We need a rib that ties two tail fins to the spar inside a helicopter's tail boom. Measure from the spar's axis, y sideways and z up.

- Spar: round tube, 25.4 mm outside. It has one 4.2 mm hole in its underside here. The rib slides on from the tail end.
- Each fin stands on the rib through the boom's skin, at y = ±29, on an 8 mm round spacer with an M4 screw through it at z = 37, and has a 5 mm peg at z = 18. The peg reaches in to y = ±18.
- Boom skin, inside: about 30 mm to each side, from 22 mm below to 70 mm above the axis.
- Load: each fin weighs down with up to 10 N in a hard landing, 100 mm outside the rib's edge.
- One per machine, 20 a year.

A flat rib is enough, so it is laser cut from 7.94 mm 6061-T6 plate and then drilled from its edges. The thickness is there for those holes: a 5 mm peg leaves 1.5 mm on each side.

The bore is 25.7 mm, an easy slide on the spar. An M4 thread comes up through the foot. A long set screw in it passes the spar's 4.2 mm hole, which pins the rib, and presses the far wall into the bore, which takes out the play.

Above the spar the rib widens to 58 mm to meet both fins. The peg slides in its hole and ends 1 mm short of the bottom, so it takes no push. A fin's 10 N × 100 mm therefore tips the spacer about its lower edge, 4 mm below the screw, and pulls the screw with up to 250 N. Tightened to 2 N m, an M4 clamps with about 2500 N, so the spacer stays seated. The peg stops the fin from turning. The pegs' holes are reamed and blind, 12 mm deep, and the fins' M4 threads are 11 mm deep.

The model, in CadQuery:

```python
"""Rear former. The origin is on the spar's axis, in the plate's front face: x runs sideways (the brief's y), y up (the brief's z) and z aft."""

import cadquery as cq

PLATE = 7.94
TUBE_D = 25.4
PITCH = {4: 0.7}
PRESS = 0.02
SPAR_Z = 848
HALF = 29
SCREWS_Z = (866, 885)
STABILISER_PEG_D = 5
STABILISER_PEG_Y = (18, 53)

SPAR_BORE = TUBE_D + 0.3
FORMER_FOOT = 19

low, high = SCREWS_Z[0] - SPAR_Z - 4.5, SCREWS_Z[-1] - SPAR_Z + 4.5
half = [(9, -FORMER_FOOT), (18, -9), (20, low), (HALF, low), (HALF, high)]

rib = (
    cq.Workplane("XY")
    .polyline(half + [(-x, y) for x, y in half[::-1]])
    .close()
    .extrude(PLATE)
)
rib = rib.edges("|Z").filter(lambda e: e.Center().y < 0).fillet(4)
rib = rib.edges("|Z").filter(lambda e: e.Center().y > 0 and abs(e.Center().x) < 21).fillet(2)
rib = rib.cut(cq.Workplane("XY").circle(SPAR_BORE / 2).extrude(PLATE))

# tapped holes in the sides, with the core drilled deeper than the thread
screw_d, screw_depth = 4, 11
core_r = (screw_d - PITCH[screw_d]) / 2
core_depth = screw_depth + 2 * PITCH[screw_d]
screw = (
    cq.Workplane("XY", origin=(HALF, SCREWS_Z[-1] - SPAR_Z, PLATE / 2))
    .polyline([
        (0, 0),
        (0, screw_d / 2),
        (-screw_depth, screw_d / 2),
        (-screw_depth, core_r),
        (-core_depth, core_r),
        (-core_depth, 0),
    ])
    .close()
    .revolve(360, (0, 0, 0), (1, 0, 0))
)

# the pegs' holes end in the drill's point
peg_d = STABILISER_PEG_D + PRESS
peg_depth = HALF - STABILISER_PEG_Y[0] + 1
peg = (
    cq.Workplane("XY", origin=(HALF, SCREWS_Z[0] - SPAR_Z, PLATE / 2))
    .polyline([
        (0, 0),
        (0, peg_d / 2),
        (-peg_depth, peg_d / 2),
        (-peg_depth, peg_d / 2 - 0.1),
        (-peg_depth - 0.3 * peg_d, 0),
    ])
    .close()
    .revolve(360, (0, 0, 0), (1, 0, 0))
)

for hole in (screw, peg):
    rib = rib.cut(hole).cut(hole.mirror("YZ"))

# tapped hole from the foot into the spar's bore
foot_screw = (
    cq.Workplane("XZ", origin=(0, -FORMER_FOOT, PLATE / 2))
    .circle(screw_d / 2)
    .extrude(-(FORMER_FOOT - SPAR_BORE / 2 + 0.3))
)

result = rib.cut(foot_screw)
```
